Background: in a spring-applied brake, a friction disc is squeezed against this fixed part, which also carries a position encoder. Datum: shaft axis and the face toward the disc; angles from +x.
- Disc: bears between diameters 84 and 112 with 1,390 N; drag up to 31 N m.
- The part must not bow by more than 0.05 mm, since the released gap is only 0.3 mm.
- Supports: three sleeves, 10 mm outside, on radius 62 at 45, 165 and 290°, each with an M6 screw through it.
- Encoder: two M3 posts with 6 mm threads, on radius 34 at 0 and 180°.
- Connector foot: one M3 screw on radius 62 at 100°.
- A hub 48 mm across turns through the middle.
- Wires pass outside diameter 145.
- Dry and closed in; 3,000 a year.

Stiffness between the three supports matters most. Taken as a beam 42 mm wide and 110 mm long under a third of the load, a 7.6 mm steel plate bows by about 0.025 mm, at some 16 MPa. The ring also twists a little, so this is to be measured.

C45 wears well against the disc. The blank is laser-cut, drilled and tapped in a jig, then ground on both faces and degreased.

The outside is 140 mm, which covers the screw heads and stays clear of the wires. The 56 mm bore leaves 4 mm round the hub, and 4.5 mm of steel inside the encoder's threads. Those threads go right through the plate, yet the posts' 6 mm ends stop short of the disc side. The M6 holes are 6.6 mm; the third, at 290°, lies off the even pitch, so the plate fits one way only.

The model, in FreeCAD:

```python
"""Cover plate."""

import math
import FreeCAD as App
import Part
from FreeCAD import Vector

TIE_CLEAR = 6.6
BRAKE_D = 140
PILLAR_R = 62
PILLAR_ANGLES = (45, 165, 290)
PLATE_T = 7.6
PLATE_BORE = 56
ENCODER_ARM = 34
COUPLER_ANGLE = 100


def polar(r, angle):
    return r * math.cos(math.radians(angle)), r * math.sin(math.radians(angle))


PLATE_THREADS = [polar(ENCODER_ARM, 0), polar(ENCODER_ARM, 180), polar(PILLAR_R, COUPLER_ANGLE)]

plate = Part.makeCylinder(BRAKE_D / 2, PLATE_T)
holes = [Part.makeCylinder(PLATE_BORE / 2, PLATE_T + 2, Vector(0, 0, -1))]
for x, y in [polar(PILLAR_R, a) for a in PILLAR_ANGLES]:
    holes.append(Part.makeCylinder(TIE_CLEAR / 2, PLATE_T + 2, Vector(x, y, -1)))
for x, y in PLATE_THREADS:
    holes.append(Part.makeCylinder(1.5, PLATE_T + 2, Vector(x, y, -1)))  # M3
plate = plate.cut(holes)

result = plate
Part.show(result)
```
